Hinges the last link of a robotic finger, 0 to 90°. Datum: the hinge axis; x to the tip, z to the palm side.

- Two bushes on a 3 mm pin: hubs 5.08 mm across and 3.4 mm long, flanges 12.5 mm across and 1.9 mm thick. All sits between wire eyes 11.2 mm apart.
- Fingertip tube: 11.4 mm bore, starting at x 7.4.
- Pull cord: tied to a stud at x 4.4 that seats at z 4.6; shank 2.52 mm across, 3.2 mm long. Up to 70 N.
- Return spring, 3.6 mm across: hooks on at x 3, z -9.8 and runs back over the joint, up to 6 N. Past 50° it wraps round the joint.
- Stop for the straight finger: two tabs of the neighbouring link at x -3.8, z -5.2 to -6, either side of a 4.8 mm gap.
- Dry rooms; 80 a year.

Hinge bore, stop, spring hook and tube seat must keep their places to each other, so they are one piece of milled 6061.

- The tongue is 7.2 mm wide: 11.2 mm between the eyes, less two 1.9 mm flanges and 0.1 mm play a side. A 4.6 mm nose radius runs round the 5 mm bore.
- Behind the nose a heel reaches down to z -6.3 and meets the tabs when the finger is straight.
- A round groove, 4.8 mm wide, parts the heel. The spring lies in it once the joint is well bent, instead of rubbing on an edge.
- A horn only 1.2 mm thick carries the spring's 1.2 mm hole, so that the small loop can pass round it.
- The spigot is 11.36 mm, which leaves a thin gap for adhesive, and ends at x 13. An 8.5 mm bore lightens it. A 13 mm collar sets the tube's place.
- The stud's 2.5 mm hole clears the bush bore by 0.65 mm.

The part in FreeCAD (millimetres):

```python
"""End knuckle."""

import math
import FreeCAD as App
import Part
from FreeCAD import Vector

BUSH_D = 5
STOP_X = 3.8
STOP_Z = 5.2
STOP_T = 1.1
TONGUE_W = 7.2
TONGUE_H = 9.2
NOSE_R = 4.6
SADDLE_R, SADDLE_W, SADDLE_ARC, SADDLE_RUN = 4.4, 4.8, (180, 235), 3.6  # the round groove in which the spring lies once a joint is bent past 50 degrees
HORN_X, HORN_W, HORN_R, HOOK_HOLE = 3, 1.2, 1.3, 1.2
COLLAR_D, COLLAR_X, TUBE_X = 13, 6.6, 7.4
SPIGOT_D = 11.4
SPIGOT_PLAY = 0.04
SHORT_SPIGOT_END = 13
SPIGOT_BORE = 8.5
SPIGOT_FLOOR = 7.6
LEAD_IN = 0.3
LUG_SHANK = 2.5
STUD_X = 4.4  # a finger's stud is close to the pin: its arm of 6 fades from 70 degrees on, so that the tip doesn't roll in and push the work out
SPRING_Z = 9.8
ORIGIN = Vector(0, 0, 0)
X, Y, Z = Vector(1, 0, 0), Vector(0, 1, 0), Vector(0, 0, 1)


def tongue_outline(horn=False):
    """The knuckle's tongue from the side: a nose round the pin, a stop face, and a horn for the spring."""
    half, heel_z = TONGUE_H / 2, -STOP_Z - STOP_T
    top = [Vector(COLLAR_X, 0, half), Vector(0, 0, half)]
    stop = [
        Vector(-STOP_X, 0, -math.sqrt(NOSE_R**2 - STOP_X**2)),
        Vector(-STOP_X, 0, heel_z),
        Vector(-STOP_X / 2, 0, heel_z),
        Vector(STOP_T - STOP_X / 2, 0, -half),
    ]
    nose = Part.Arc(top[1], Vector(-NOSE_R, 0, 0), stop[0]).toShape()
    edges = Part.makePolygon(top).Edges + [nose]
    if horn:
        front_x = HORN_X - HORN_R
        bend = Vector(front_x - HORN_R, 0, -half - HORN_R)
        bend_start = bend + Z * HORN_R
        bend_mid = bend + Vector(1, 0, 1) * (HORN_R * math.sqrt(0.5))
        bend_end = bend + X * HORN_R
        lug_start = Vector(front_x, 0, -SPRING_Z)
        lug_end = Vector(HORN_X + HORN_R, 0, -SPRING_Z)
        edges += Part.makePolygon(stop + [bend_start]).Edges
        edges.append(Part.Arc(bend_start, bend_mid, bend_end).toShape())
        edges.append(Part.makeLine(bend_end, lug_start))
        edges.append(Part.Arc(lug_start, Vector(HORN_X, 0, -SPRING_Z - HORN_R), lug_end).toShape())
        edges += Part.makePolygon([lug_end, Vector(COLLAR_X, 0, heel_z), top[0]]).Edges
    else:
        edges += Part.makePolygon(stop + [Vector(COLLAR_X, 0, -half), top[0]]).Edges
    return Part.Face(Part.Wire(edges))


def saddle_way():
    """The spring's groove: round the pin, and on toward the horn."""
    start, stop = SADDLE_ARC
    circle = Part.makeCircle(SADDLE_W / 2, Vector(-SADDLE_R - SADDLE_W / 2, 0, 0), -Z)
    section = Part.Face(Part.Wire([circle]))
    turn = section.revolve(ORIGIN, -Y, stop - start)
    a = math.radians(stop)
    run = Vector(-math.sin(a), 0, math.cos(a)) * SADDLE_RUN
    last = section.rotated(ORIGIN, -Y, stop - start)
    return [section.extrude(Z * SADDLE_RUN), turn, last.extrude(run)]


end = SHORT_SPIGOT_END
hole_x = STUD_X

tongue, horn = [
    tongue_outline(with_horn).translated(Vector(0, -width / 2, 0)).extrude(Y * width)
    for with_horn, width in ((False, TONGUE_W), (True, HORN_W))
]
knuckle = tongue.fuse(horn).removeSplitter()
knuckle = knuckle.cut(saddle_way())

collar = Part.makeCylinder(COLLAR_D / 2, TUBE_X - COLLAR_X, Vector(COLLAR_X, 0, 0), X)
spigot = Part.makeCylinder((SPIGOT_D - SPIGOT_PLAY) / 2, end - TUBE_X, Vector(TUBE_X, 0, 0), X)
spigot = spigot.makeChamfer(LEAD_IN, [e for e in spigot.Edges if e.CenterOfMass.x > end - 0.01])
knuckle = knuckle.multiFuse([collar, spigot]).removeSplitter()

knuckle = knuckle.cut(Part.makeCylinder(SPIGOT_BORE / 2, end - SPIGOT_FLOOR, Vector(SPIGOT_FLOOR, 0, 0), X))
knuckle = knuckle.cut(Part.makeCylinder(LUG_SHANK / 2, COLLAR_D, Vector(hole_x, 0, 0), Z))
knuckle = knuckle.cut(Part.makeCylinder(BUSH_D / 2, TONGUE_W, Vector(0, -TONGUE_W / 2, 0), Y))
bush_rims = [
    e for e in knuckle.Edges
    if isinstance(e.Curve, Part.Circle) and abs(e.Curve.Radius - BUSH_D / 2) < 0.01
]
knuckle = knuckle.makeChamfer(LEAD_IN, bush_rims)
knuckle = knuckle.cut(Part.makeCylinder(HOOK_HOLE / 2, TONGUE_W, Vector(HORN_X, -TONGUE_W / 2, -SPRING_Z), Y))

result = knuckle.removeSplitter()
Part.show(result)
```
